- Closes the top and both ends of a drone's battery case.
- Datum: the middle of the finished pack's top, with x lengthwise and z up. The pack is 306 mm long and 76.5 mm high.
- Case: a U-shaped trough, 96 mm wide outside and 303.6 mm long, open at top and ends. Its walls end at z = -2 mm. The wall at y = -48 mm has four upright slots, 7 mm wide, at x = ±32 and ±64 mm; they reach up to z = -5.5 mm, are lined from inside, and are to run on over the lid's edge.
- Screws: M3 threads behind the case's long walls at x = ±138 mm, z = -8 mm, on both sides.
- Inside: a 0.5 mm plastic liner is bonded under the top, and foam presses up against it.
- Outside: two 20 mm straps cross the top at x = ±96 mm.
- The lid comes off for service. Snow, -40 °C.
- 200 a year.

The case leaves its top and both ends open, so the lid is one sheet bent down on all four sides. I use 1 mm 5052, which bends well at an inside radius of one thickness. It is laser cut, its edges are brushed so that they do not cut the straps, and it is painted.

The end flanges are 76 mm deep and close the ends down to 0.5 mm above the pack's underside. They clear the case by 0.2 mm each. The side lips are only 14 mm deep, enough to lap the walls and take the four screws. They stand 0.1 mm off the case, so the lid is 98.2 mm wide.

Flanges and lips stop 2.5 mm short of each corner, so the sheet folds without welding. On one side four 7 mm slots run up the lip and 16 mm onto the top, where the liner closes them from inside.

The part in CadQuery (millimetres):

```python
"""Pack lid. Its origin is the middle of its top face."""

import cadquery as cq

CLEAR = {3: 3.4, 4: 4.5}
EDGE_BREAK = 0.25  # brushed onto the lid's cut edges
PACK, PACK_T, PACK_LIP, PACK_PLAY, LID_CORNER = (306, 96, 76.5), 1, 14, 0.1, 2.5
PACK_SLOTS = (-64, -32, 32, 64)
PACK_SLOT_W = 7
LID_SLOT = 16
PACK_PORT_X = 138
PACK_SCREW_Z = 68.5
LID_HALF = PACK[1] / 2 + PACK_PLAY + PACK_T


def channel(plane, width, height, t):
    """The section of a sheet bent to a U that opens downward, with an inside radius of one thickness."""
    return (
        cq.Workplane(plane)
        .moveTo(-width / 2, -height)
        .vLineTo(-2 * t)
        .tangentArcPoint((2 * t, 2 * t))
        .hLineTo(width / 2 - 2 * t)
        .tangentArcPoint((2 * t, -2 * t))
        .vLineTo(-height)
        .hLine(-t)
        .vLineTo(-2 * t)
        .tangentArcPoint((-t, t))
        .hLineTo(-width / 2 + 2 * t)
        .tangentArcPoint((-t, -t))
        .vLineTo(-height)
        .close()
    )


def cut_edges(part, t):
    """Both edges of the outline and slots of a bent sheet; its round holes lie under screw heads."""
    cuts = part.faces().filter(lambda f: 2 * f.Area() < t * sum(e.Length() for e in f.Edges()))
    # edges one thickness long run across the sheet
    return cuts.edges().filter(lambda e: abs(e.Length() - t) > 1e-4)


def lid_slots():
    return (
        cq.Workplane("XY")
        .pushPoints([(x, -LID_HALF - PACK_LIP) for x in PACK_SLOTS])
        .slot2D(2 * (LID_SLOT + PACK_LIP), PACK_SLOT_W, 90)
    )


lid = channel("XZ", PACK[0], PACK[2] - 0.5, PACK_T).extrude(LID_HALF - LID_CORNER, both=True)
lid = lid.union(
    channel("YZ", 2 * LID_HALF, PACK_LIP, PACK_T).extrude(PACK[0] / 2 - LID_CORNER, both=True)
)
lid = lid.cut(lid_slots().extrude(-PACK_LIP))
lid = cut_edges(lid, PACK_T).chamfer(EDGE_BREAK)

screw_holes = (
    cq.Workplane("XZ")
    .pushPoints([(s * PACK_PORT_X, PACK_SCREW_Z - PACK[2]) for s in (1, -1)])
    .circle(CLEAR[3] / 2)
    .extrude(200, both=True)
)

result = lid.cut(screw_holes)
```
